- Spreads a steering bushing's force onto a skateboard truck's fixed half, and keeps the bushing centred.
- Datum: the face on which the bushing stands, on the kingpin's axis.
- Kingpin: 9.53 mm.
- Bushing: soft, 25 mm across, edge rounded to 2.5 mm.
- Behind the washer: a flat metal seat, 21 mm across, square to the kingpin.
- The swinging arm turns about a line 17.8 mm from the datum, square to the kingpin. Its flat face is 6 mm from that line. It must swing at least 35° each way before it touches the washer, which then stops it.
- Force from the bushing: up to 2.9 kN in a landing.
- Road spray.
- 20,000 a year.

The swing decides how deep the cup may be. A tall rim would hold the bushing better but meet the arm too soon. This one rises only 1.1 mm above the floor, and the arm touches it at 36.5°.

It is S355 steel, 1.5 mm thick, blanked, pierced and dished, then zinc plated against spray. The flat floor is 20 mm across, so the seat behind supports all of it. From there the metal turns up by 45° round a 3 mm inside radius, twice the thickness, which bends without cracking and suits the bushing's 2.5 mm edge. A 0.3 mm straight lip ends it, and the whole washer is 26.8 mm across. The 9.8 mm hole slides over the kingpin and still centres the bushing.

The model, in FreeCAD:

```python
"""Large cup washer. The bushing stands on z = 0."""

import math

import FreeCAD as App
import Part
from FreeCAD import Vector

bushing_d = 25
bushing_edge = 2.5
washer_thick, washer_hole, washer_bend, washer_angle, washer_lip = 1.5, 9.8, 3, 45, 0.3  # a shallow cup leaves the hanger room to swing
d = bushing_d
hole = washer_hole
lip = washer_lip

floor_end = d / 2 - bushing_edge


def bend_point(radius, angle):
    """Point on the bend, with the angle measured from the end of the floor."""
    a = math.radians(angle)
    return Vector(floor_end + radius * math.sin(a), 0, washer_bend - radius * math.cos(a))


outer_bend = washer_bend + washer_thick

a = math.radians(washer_angle)
lip_vec = Vector(lip * math.cos(a), 0, lip * math.sin(a))

p1 = Vector(hole / 2, 0, 0)
p2 = Vector(floor_end, 0, 0)
p3 = bend_point(washer_bend, washer_angle)
p4 = p3 + lip_vec
p6 = bend_point(outer_bend, washer_angle)
p5 = p6 + lip_vec
p7 = Vector(floor_end, 0, -washer_thick)
p8 = Vector(hole / 2, 0, -washer_thick)

profile = Part.Wire([
    Part.LineSegment(p1, p2).toShape(),
    Part.Arc(p2, bend_point(washer_bend, washer_angle / 2), p3).toShape(),
    Part.LineSegment(p3, p4).toShape(),
    Part.LineSegment(p4, p5).toShape(),
    Part.LineSegment(p5, p6).toShape(),
    Part.Arc(p6, bend_point(outer_bend, washer_angle / 2), p7).toShape(),
    Part.LineSegment(p7, p8).toShape(),
    Part.LineSegment(p8, p1).toShape(),
])
washer = Part.Face(profile).revolve(Vector(0, 0, 0), Vector(0, 0, 1), 360)

result = washer
Part.show(result)
```
